One shaft runs the length of our 400 W servo motor. Stations are in mm from the mounting face, positive toward the encoder.

- -30 to -4: customer's coupling, 14 h6, with a 5 x 5 x 20 key seated 3 deep.
- 1.1 to 12.1: ball bearing, 15 bore.
- 19.5 to 78.5: magnets and balance rings, made for a 19 seat.
- 84 to 93.5: fixed bore of 14, which steadies the shaft until the rear bearing is in; then brake parts with bores of 14.2 or more.
- 121 to 125.5: brake hub, 12 bore with flats 10.6 apart, 1.9 N m.
- 126.65 to 134.65: ball bearing, 10 bore, held by a 1 mm circlip.
- 137.7 to 147.7: encoder hub, 6 bore, M3 set screw at 141.8, in line with the key.

Loads: 245 N radial at -25, 74 N axial, 3.82 N m peak. It turns at up to 5000 rpm; 20,000 a year.

The thickest step must lie in the middle, so that parts go on from both ends. The diameters therefore run 14, 15, 19, 13.5, 12, 10 and 6 mm. C45 bar is turned from both ends on centres, and the close seats are ground between the same centres, which keeps them on one axis.

Bending is worst at the front bearing: 245 x 31.6 / 331 mm³ = 23 MPa. Peak torque adds about 8 MPa of shear in the 14 mm end, at the keyway. Plain C45 needs no hardening for this.

The 19 mm core ends at 79 mm. Behind it the neck is 13.5 mm, which leaves 0.25 mm a side in the steadying bore: enough to guide the shaft, yet clear in service.

The keyway is open at the tip and 23 mm long with a round end, so a square-ended 20 mm key lies wholly in its straight part. Two milled flats drive the brake hub. A small flat 4 mm long takes the encoder's set screw, so its burr does not jam the hub.

The model, in FreeCAD:

```python
"""Shaft."""

import math
import FreeCAD as App
import Part
from FreeCAD import Vector

SLIP = 0.03  # half of it comes off the diameter of the encoder hub's 6 mm seat
PRESS = 0.02  # on the width of a key, P9
JOURNAL = 0.01  # on the diameter of a bearing journal, k5
LEAD_IN = 0.3
FRONT_BEARING, FRONT_BEARING_AT = (15, 35, 11), 1.1  # 6202
CORE_D = 19
REAR_FACE_AT = 134.5
REAR_BEARING, BEARING_PROUD = (10, 26, 8), 0.15  # 6000; it stands proud of the housing face at REAR_FACE_AT
REAR_BEARING_AT = REAR_FACE_AT + BEARING_PROUD - REAR_BEARING[2]
SHAFT_D, TIP_AT, SHOULDER_AT, TIP_CHAMFER = 14, -30, -3.5, 0.5
KEY_W = 5
KEYWAY_DEPTH = 3
KEYWAY_L = 23
CENTRE_D, CENTRE_ANGLE = 2.5, 60
CORE_END_AT, NECK_D = 79, 13.5
HUB_SEAT_D = 12
HUB_FLATS = 10.6
HUB_AT = 121
HUB_PLAY = 0.08
FLAT_RUN_D = 4
CLIP_AT = REAR_BEARING_AT + REAR_BEARING[2]
CLIP_GROOVE = (9.6, 1.1)
STUB_D, STUB_AT, STUB_END_AT, STUB_FLAT, STUB_FLAT_L = 6, 137.2, 147, 2.5, 4
SET_SCREW_AT = 141.8


def shaft_steps():
    """Diameter, start and end of each step, from the output end."""
    shoulder = FRONT_BEARING_AT + FRONT_BEARING[2]
    return [(SHAFT_D, TIP_AT, SHOULDER_AT), (FRONT_BEARING[0] + JOURNAL, SHOULDER_AT, shoulder), (CORE_D, shoulder, CORE_END_AT), (NECK_D, CORE_END_AT, HUB_AT),
            (HUB_SEAT_D - HUB_PLAY, HUB_AT, REAR_BEARING_AT), (REAR_BEARING[0] + JOURNAL, REAR_BEARING_AT, STUB_AT), (STUB_D - SLIP / 2, STUB_AT, STUB_END_AT)]


def slot(start, run, width, depth):
    """Round-ended slot along z, run long between its end centres, extruded along x."""
    end = start + Vector(0, 0, run)
    side, tip = Vector(0, width / 2, 0), Vector(0, 0, width / 2)
    edges = [
        Part.LineSegment(start + side, end + side).toShape(),
        Part.Arc(end + side, end + tip, end - side).toShape(),
        Part.LineSegment(end - side, start - side).toShape(),
        Part.Arc(start - side, start - tip, start + side).toShape(),
    ]
    return Part.Face(Part.Wire(edges)).extrude(Vector(depth, 0, 0))


steps, centre = shaft_steps(), CENTRE_D / 2 / math.tan(math.radians(CENTRE_ANGLE / 2))

# Chamfers at the start and end of each step
chamfers = [(TIP_CHAMFER, 0), (LEAD_IN, 0), (0, 0), (0, 0), (0, 0), (0, LEAD_IN), (0, LEAD_IN)]
points = [Vector(0, 0, TIP_AT + centre), Vector(CENTRE_D / 2, 0, TIP_AT)]
for (d, start, end), (c_start, c_end) in zip(steps, chamfers):
    if c_start:
        points.append(Vector(d / 2 - c_start, 0, start))
    points += [Vector(d / 2, 0, start + c_start), Vector(d / 2, 0, end - c_end)]
    if c_end:
        points.append(Vector(d / 2 - c_end, 0, end))
points += [Vector(CENTRE_D / 2, 0, STUB_END_AT), Vector(0, 0, STUB_END_AT - centre)]
section = Part.Face(Part.makePolygon(points + points[:1]))
shaft = section.revolve(Vector(0, 0, 0), Vector(0, 0, 1), 360)

clip_at = Vector(0, 0, CLIP_AT)
groove = Part.makeCylinder(CLIP_GROOVE[0] / 2 + 1, CLIP_GROOVE[1], clip_at)
groove = groove.cut(Part.makeCylinder(CLIP_GROOVE[0] / 2, CLIP_GROOVE[1], clip_at))
shaft = shaft.cut(groove)

# Open keyway at the output end, two flats for the brake hub, one for the encoder hub
keyway_w = KEY_W - PRESS
keyway_run = KEYWAY_L - keyway_w / 2
shaft = shaft.cut(slot(Vector(SHAFT_D / 2 - KEYWAY_DEPTH, 0, TIP_AT - keyway_run), 2 * keyway_run, keyway_w, KEY_W))

flat_y = (HUB_FLATS - HUB_PLAY + FLAT_RUN_D) / 2
for y in (-flat_y, flat_y):
    shaft = shaft.cut(slot(Vector(-NECK_D, y, HUB_AT), REAR_BEARING_AT - HUB_AT, FLAT_RUN_D, 2 * NECK_D))

shaft = shaft.cut(Part.makeBox(1, STUB_D, STUB_FLAT_L, Vector(STUB_FLAT, -STUB_D / 2, SET_SCREW_AT - STUB_FLAT_L / 2)))

result = shaft
Part.show(result)
```
